- Holds and shields the clear drip tube on top of an air lubricator, so that drops can be seen from front and back. Inside: 20 bar, oil, up to 80 °C.
- Datum: the body's top face, up positive, on the dome's axis.
- Body: M14×1, 9.6 deep, then a 13 bore to 13 deep for a 9.5×2 O-ring. Round the thread, a face recess 31.5 wide and 1.15 deep holds a 28×1.5 O-ring; oil enters it at 12.4 radius.
- Drip tube: 18.8 outside, 28 long, standing from 4.5 to 32.5, with a 14.5×2.5 O-ring at each end.
- Cap above: M20×1 below its flange, which sits at 42.3. It needs the oil under that flange, sealed by a second 28×1.5 O-ring.
- Drops fall down the centre into the body.
- A fill plug, 19 across, stands 28.3 from the axis.
- Yearly need: 8,000.

The pressure tries to lift the cap off the drip tube, and the guard has to hold it while leaving the tube in view. So it is a cage: two windows, 20 × 26 mm, with a pillar on each side. Over the 19 mm bore, 20 bar pulls with 567 N. The two pillars have about 180 mm² between them, so they see some 3 MPa.

One pillar also carries the oil. It is drilled from both ends, 2 mm from below and 1.8 mm from above, at 12.4 mm radius. The ring-shaped recesses at the two ends pass oil on at any angle of the threads.

Zinc die casting forms windows and bore; both ends are then turned for threads and seals. The bore is 19 mm, which leaves the O-rings only 0.1 mm a side beside the tube. A 5 mm hole lets the drops through. The widest collar is 18.3 mm in radius, 0.5 mm clear of the fill plug.

The part in build123d (millimetres):

```python
"""Dome guard."""

from collections import namedtuple
from functools import cache
from math import radians, tan
from build123d import *

STOCK = 0.4  # on cast faces that are machined
GLAND = 1.15  # depth of a face recess for a cord of 1.5
GUARD_R = 18.3
GUARD_H = 42.3
GLASS_Z = 4.5
RISER_R = 12.4  # oil way in the guard's pillar
Cut = namedtuple("Cut", "tool d depth pitch", defaults=(0, 0))
UP = (0, 0, 1)
DOWN = (0, 0, -1)
CUT, KEEP = Mode.SUBTRACT, Mode.INTERSECT


def facing(at, way):
    """A plane that looks along a way; its x is the part's x, or level and toward y where the way has a share of x."""
    return Plane(at, x_dir=(-way[1] / way[0], 1, 0) if way[0] else (1, 0, 0), z_dir=way)


def turned(profile, mode=Mode.ADD, at=(0, 0, 0), way=UP):
    """Revolves a profile of (radius, height)."""
    axis = facing(at, way)
    with BuildSketch(Plane(at, x_dir=axis.x_dir, z_dir=-axis.y_dir)) as section:
        Polygon(*profile, align=None)
    return revolve(section.sketch, Axis(at, way), mode=mode)


def solid(profile):
    """A profile closed along its axis."""
    return [(0, profile[0][1]), *profile, (0, profile[-1][1])]


def peg(at, way, d, length, draft=1, mode=Mode.ADD):
    """A round boss or core that narrows along its way."""
    return turned(solid([(d / 2, 0), (d / 2 - length * tan(radians(draft)), length)]), mode, at, way)


def pad(at, way, w, h, length, draft=1, mode=Mode.ADD, r=0):
    """A rectangular boss or pocket that narrows along its way."""
    with BuildSketch(facing(at, way)) as outline:
        RectangleRounded(w, h, r) if r else Rectangle(w, h)
    return extrude(outline.sketch, length, taper=draft, mode=mode)


def machine(holes):
    for at, way, cuts in holes:
        for tool, d, depth, _ in cuts:
            point = {"drill": d / 2 / tan(radians(59)), "sink": d / 2}.get(tool, 0)
            turned([(0, -2 * STOCK), (d / 2, -2 * STOCK), (d / 2, depth), (0, depth + point)], CUT, at, way)


def ring(r0, r1, z0, z1, mode=Mode.ADD):
    return turned([(r0, z0), (r1, z0), (r1, z1), (r0, z1)], mode)


GUARD_SPIGOT = [(4.6, -12.8), (5, -12.3), (5, -10.5), (6.35, -10.5), (6.35, -8.6), (7, -8), (7, 0)]  # M14 x 1, timed so that a window faces the front
GALLERY_Z = GUARD_H - 5.5
GUARD_RELIEF = (6.3, -1.5, 0)
GUARD_BORE = [((0, 0, GUARD_H), DOWN, [Cut("flat", 19, GUARD_H - GLASS_Z + 2), Cut("flat", 31.5, GLAND), Cut("tap", 20, 7.7, 1)])]
GUARD_DRIP = [((0, 0, -12.8), UP, [Cut("drill", 5, 16)])]
GUARD_RISER = [((-RISER_R, 0, GALLERY_Z), DOWN, [Cut("drill", 1.8, 17.5)]), ((-RISER_R, 0, 0), UP, [Cut("drill", 2, 19.8)])]
GUARD_DIMPLE = [((-12.7, -12.7, 36.5), (0.707, 0.707, 0), [Cut("drill", 6.4, 0.3)])]


def guard_core(mode):
    return peg((0, 0, GUARD_H + 1), DOWN, 18.5, GUARD_H - GLASS_Z + 2.6, 0.9, mode)


@cache
def cast_dome_guard():
    with BuildPart() as guard:
        turned(solid([(5.4, -13.2), (5.4, -11), (6.8, -10.8), (7.4, -8), (7.4, -STOCK - 0.1), (17, -0.25), (17, 1.5), (GUARD_R, 1.8), (GUARD_R, 3.8), (15, 5.2),
                      (15, 31.7), (17.4, 32), (18, 32.6), (18, GUARD_H - 0.5), (17.4, GUARD_H + STOCK)]))
        for s in (-1, 1):
            for x in (-11.2, 11.2):
                pad((x, 0, 18.3), (0, s, 0), 4.4, 29, 11)  # ribs beside the window
        for s in (-1, 1):
            pad((0, s * 19, 18.6), (0, -s, 0), 20.1, 26.4, 19, 1, CUT, r=2)  # window
        guard_core(CUT)
        turned([(RISER_R - 1.2, GUARD_H + 1), (RISER_R - 1, GALLERY_Z), (RISER_R + 1, GALLERY_Z), (RISER_R + 1.2, GUARD_H + 1)], CUT)  # oil gallery
        peg((0, 0, -13.2), UP, 4.6, 17, 1.5, CUT)
    return guard.part


with BuildPart() as guard:
    add(cast_dome_guard())
    turned(solid([*GUARD_SPIGOT, (20, 0), (20, GUARD_H)]), KEEP)
    ring(8, *GUARD_RELIEF, CUT)
    machine(GUARD_BORE + GUARD_DRIP + GUARD_RISER + GUARD_DIMPLE)

result = guard.part
```
